The connector panel at the back of a robot's base has a spare opening for an optional socket, and on standard robots, 1,200 a year, it has to be closed against fingers and dust. The opening is 38 × 14 mm in painted steel 3 mm thick, with an M3 thread on each side, 49 mm apart on its long centreline. From the centre of the opening, a socket begins 31.6 mm to one side, a round plate 18 mm below and a screw head 19.5 mm above; the site is indoors and dry, and nothing loads the closure.

A flat lid is enough, so it is laser cut from mild steel sheet with no bends, tumbled to take off the edges and painted like the panel around it.

It measures 57 × 24 mm with 3 mm corners. That overlaps the opening by 9.5 mm at the ends and 5 mm along the sides, and stays clear of the neighbouring socket, plate and screw. The two 3.4 mm holes keep 2.3 mm of metal to the ends.

The 3 mm thickness matches the panel, so both can come from the same sheet. An M3 × 6 screw then fills the panel's thread and ends flush behind it, away from the cables.

The model, in build123d:

```python
"""Blanking plate, drawn where it sits on the panel.

The centre of the opening is at (21, 122), from an origin on the base's centreline at the level of its underside.
"""

import math
from collections import namedtuple
from build123d import *

LEAD = 0.5
PITCH = {2: 0.4, 2.5: 0.45, 3: 0.5, 4: 0.7, 5: 0.8, 6: 1, 8: 1.25, 10: 1.5}
CLEAR = {2: 2.4, 2.5: 2.9, 3: 3.4, 4: 4.5, 5: 5.5, 6: 6.6, 8: 9}
Side = namedtuple("Side", "name plane way")
TOP = Side("top", Plane.XY, 1)
CENTRE = (0, 0)
CUT = Mode.SUBTRACT
Flat = namedtuple("Flat", "name side level shape height", defaults=[4])
Contour = namedtuple("Contour", "name side level shape height")
Bore = namedtuple("Bore", "name side level at d depth fit lead", defaults=[False, LEAD])
SealLead = namedtuple("SealLead", "name side level at d depth angle", defaults=[30])  # the cone by which an O-ring enters a bore
Holes = namedtuple("Holes", "name side level points d depth kind through", defaults=["drill", False])
Plate = namedtuple("Plate", "shape t windows cuts", defaults=[(), ()])


def plane_at(side, level, at=CENTRE, turn=0):
    """The plane at a level of a side, its z pointing outward."""
    p, a = side.plane, math.radians(turn)
    origin = p.origin + p.x_dir * at[0] + p.y_dir * at[1] + p.z_dir * (side.way * level)
    return Plane(origin, p.x_dir * math.cos(a) + p.y_dir * math.sin(a), p.z_dir * side.way)


def polar(r, angle, at=CENTRE):
    return at[0] + r * math.cos(math.radians(angle)), at[1] + r * math.sin(math.radians(angle))


def bearing_to(a, b):
    return math.degrees(math.atan2(b[1] - a[1], b[0] - a[0]))


def bolt_circle(pcd, count, start=0, at=CENTRE):
    return [polar(pcd / 2, start + 360 * k / count, at) for k in range(count)]


def disc(d, at=CENTRE):
    return [(*at, d / 2)]


def oblong(u0, u1, v0, v1, r):
    return [(u1 - r, v1 - r, r), (u0 + r, v1 - r, r), (u0 + r, v0 + r, r), (u1 - r, v0 + r, r)]


def pad(width, height, r, at=CENTRE):
    return oblong(at[0] - width / 2, at[0] + width / 2, at[1] - height / 2, at[1] + height / 2, r)


def arcs(shape, inset=0):
    """Centre, signed radius, first normal and sweep of each arc of a shape that is shrunk by inset."""
    if len(shape) == 1:
        return [(shape[0][:2], shape[0][2] - inset, 0, 360)]
    normals = [bearing_to(a, b) - math.degrees(math.acos((a[2] - b[2]) / math.dist(a[:2], b[:2])))
               for a, b in zip(shape, shape[1:] + shape[:1])]
    result = []
    for (u, v, r), first, last in zip(shape, normals[-1:] + normals, normals):
        sweep = (last - first) % 360 if r > 0 else -((first - last) % 360)
        radius = max(r - inset, 0.4) if r > 0 else min(r - inset, -0.4)
        shift = (r - inset - radius) / math.cos(math.radians(sweep / 2))
        result.append((polar(shift, first + sweep / 2, (u, v)), radius, first, sweep))
    return result


def section(side, level, shape, inset=0):
    """The sketch of a shape at a level."""
    runs = [[polar(r, first + sweep * k / 2, at) for k in range(3)] for at, r, first, sweep in arcs(shape, inset)]
    if len(shape) == 1:
        edges = [Edge.make_circle(shape[0][2] - inset, Plane((*shape[0][:2], 0)))]
    else:
        edges = [edge for run, following in zip(runs, runs[1:] + runs[:1])
                 for edge in (Edge.make_three_point_arc(*run), Edge.make_line(run[2], following[0]))]
    return Face(Wire(edges)).moved(side.plane.offset(side.way * level).location)


def prism(side, shape, low, high, inset=0, mode=Mode.ADD):
    extrude(section(side, low, shape, inset), amount=high - low, dir=side.plane.z_dir * side.way, mode=mode)


def tap_drill(d):
    return 6.8 if d == 8 else round(d - PITCH[d], 2)


def drill_depth(holes):
    """How deep the drill's full diameter goes."""
    if holes.kind == "tap":
        return holes.depth + (0.5 if holes.through else 2.5 * PITCH[holes.d])
    return holes.depth + (0.5 if holes.through else 1 if holes.kind == "ream" else 0)


def hole_profile(cut):
    r = cut.d / 2
    if isinstance(cut, Bore):
        mouth = [(r + cut.lead, 0), (r, -cut.lead)] if cut.fit else [(r, 0)]
        return [(0, 0), *mouth, (r, -cut.depth), (0, -cut.depth)]
    if isinstance(cut, SealLead):
        return [(0, 0), (r + cut.depth * math.tan(math.radians(cut.angle)), 0), (r, -cut.depth), (0, -cut.depth)]
    if cut.kind == "sink":
        return [(0, 0), (r, 0), (0, -r)]
    if cut.through or cut.kind == "flat":
        return [(0, 0), (r, 0), (r, -cut.depth), (0, -cut.depth)]
    core, deep = {"tap": tap_drill, "ream": lambda d: d - 0.2, "drill": float}[cut.kind](cut.d) / 2, drill_depth(cut)
    step = [(core, -cut.depth), (core, -deep)] if core < r else []
    return [(0, 0), (r, 0), (r, -cut.depth), *step, (0, -deep - core * math.tan(math.radians(20)))]


def machine(cuts):
    """Cuts the machined features: flats and contours one by one, then all bores and holes."""
    holes = []
    for cut in cuts:
        if isinstance(cut, Flat):
            prism(cut.side, cut.shape, cut.level, cut.level + cut.height, mode=CUT)
        elif isinstance(cut, Contour):
            waste = section(cut.side, cut.level, disc(400)) - section(cut.side, cut.level, cut.shape)
            extrude(waste, amount=cut.height, dir=cut.side.plane.z_dir * cut.side.way, mode=CUT)
        else:
            hole = Solid.revolve(Face(Wire.make_polygon([(r, 0, z) for r, z in hole_profile(cut)])), 360, Axis.Z)
            points = cut.points if isinstance(cut, Holes) else [cut.at]
            holes += [hole.moved(plane_at(cut.side, cut.level, p).location) for p in points]
    if holes:
        add(holes, mode=CUT)


PANEL_T = 3
BLANK_AT = (21, 122)
BLANK_SCREWS = bolt_circle(49, 2, 0, BLANK_AT)
BLANK_PLATE = Plate(pad(57, 24, 3, BLANK_AT), PANEL_T, [disc(CLEAR[3], p) for p in BLANK_SCREWS])
piece = BLANK_PLATE

with BuildPart() as part:
    prism(TOP, piece.shape, 0, piece.t)
    for window in piece.windows:
        prism(TOP, window, 0, piece.t, mode=CUT)
    machine(piece.cuts)

result = part.part
```
